Behind a window in a vehicle's nose sits a safety scanner, and this part lines the space round it so that nobody sees or reaches into the works. The window is 124 mm wide with 8 mm corners at the top. Its upper 80 mm are to be lined; below them it runs on to the cover's lower edge, behind the bumper, so that the cover lifts off past the scanner. From the centre of the lined part, on the cover's inner face, there is room for 131 mm of width and 55.5 mm of depth, where a bracket plate stands. The cover is 1.5 mm thick, and a rubber trim of the same thickness lies on its outer face and laps 3 mm into the window on each side. The scanner, 114 by 70 mm and 0.5 kg, is screwed to that plate through this part by two M4 screws 25 mm to either side of the centre, and its 12 mm plug leaves 18 mm above it; its optical axis is 40 mm ahead of its back and must see 75° to each side. It works indoors, and 200 are needed a year.

A plain cup does the job, and it can be moulded in black ABS with a two-part mould that opens straight, which keeps the tool cheap enough for 200 a year. All walls are 2.5 mm, the sides have 1.5° of draft, and the holes lie in the direction of pull, so no slides are needed.

The rim follows the lined part of the window, 124 by 80 mm. The bracket's place sets the depth, 53 mm inside. The optical axis then lies 13 mm behind the rim, and 62 mm of half width over 13 gives 78° at the rim. The trim allows less: its outer edge lies 16 mm ahead of the axis and leaves 59 mm of half width, which gives 74.8°, against the 75 asked. As drawn, the view thus misses by 0.2° on each side. Before the trim is made, its sides must be cut back flush with the window; 62 mm over 16 then gives 75.5°. The draft narrows the back to about 121 by 77 mm, still 3.5 mm clear of the scanner all round.

Outside, the cup is 129 mm wide and 55.5 mm deep, so it fits its space. The back has two 4.5 mm holes for the screws and one of 16 mm for the plug.

CAD program (build123d, mm):

```python
"""Scanner hood. Black lining of the window, open at z = 0."""

from build123d import *

CLEAR = {3: 3.4, 4: 4.5, 5: 5.5, 6: 6.6, 8: 9}  # ISO 273 clearance holes
X, Y, Z = Vector(1, 0, 0), Vector(0, 1, 0), Vector(0, 0, 1)
WINDOW_W = 124
WINDOW_H = 80
WINDOW_R = 8
SCANNER_AXIS, SCANNER_INSET = 40, 13  # the mirror's axis, from the case's back and behind the nose cover: it must see 75 degrees to each side
HOOD_WALL = 2.5
HOOD_DEPTH = SCANNER_AXIS + SCANNER_INSET
HOOD_DRAFT = 1.5
SCANNER_SCREWS, SCANNER_PLUG = [(-25, 0), (25, 0)], (0, 18)
SCANNER_HOLES = [(16, SCANNER_PLUG)] + [(CLEAR[4], at) for at in SCANNER_SCREWS]


def on(at, along=Z, across=None):
    """A place whose z points along."""
    along = Vector(along)
    return Location(Plane(at, x_dir=across or (Y if abs(along.X) > 0.9 else X), z_dir=along))


def holes(d, depth, points, along=Z):
    """Holes of that depth, entering the faces at the points."""
    with Locations(*[on(p, along) for p in points]):
        Hole(d / 2, depth)


def hood_cup(wall):
    """The room behind the window, grown by wall."""
    with BuildPart() as cup:
        with BuildSketch():
            RectangleRounded(WINDOW_W + 2 * wall, WINDOW_H + 2 * wall, WINDOW_R + wall)
        extrude(amount=-HOOD_DEPTH - wall, taper=HOOD_DRAFT)
        fillet(cup.edges().group_by(Axis.Z)[0], 1.5 + wall)
    return cup.part


outside, inside = hood_cup(HOOD_WALL), hood_cup(0)
with BuildPart() as hood:
    add(outside)
    add(inside, mode=Mode.SUBTRACT)
    for d, (x, y) in SCANNER_HOLES:
        holes(d, HOOD_WALL, [(x, y, -HOOD_DEPTH)])

result = hood.part
```
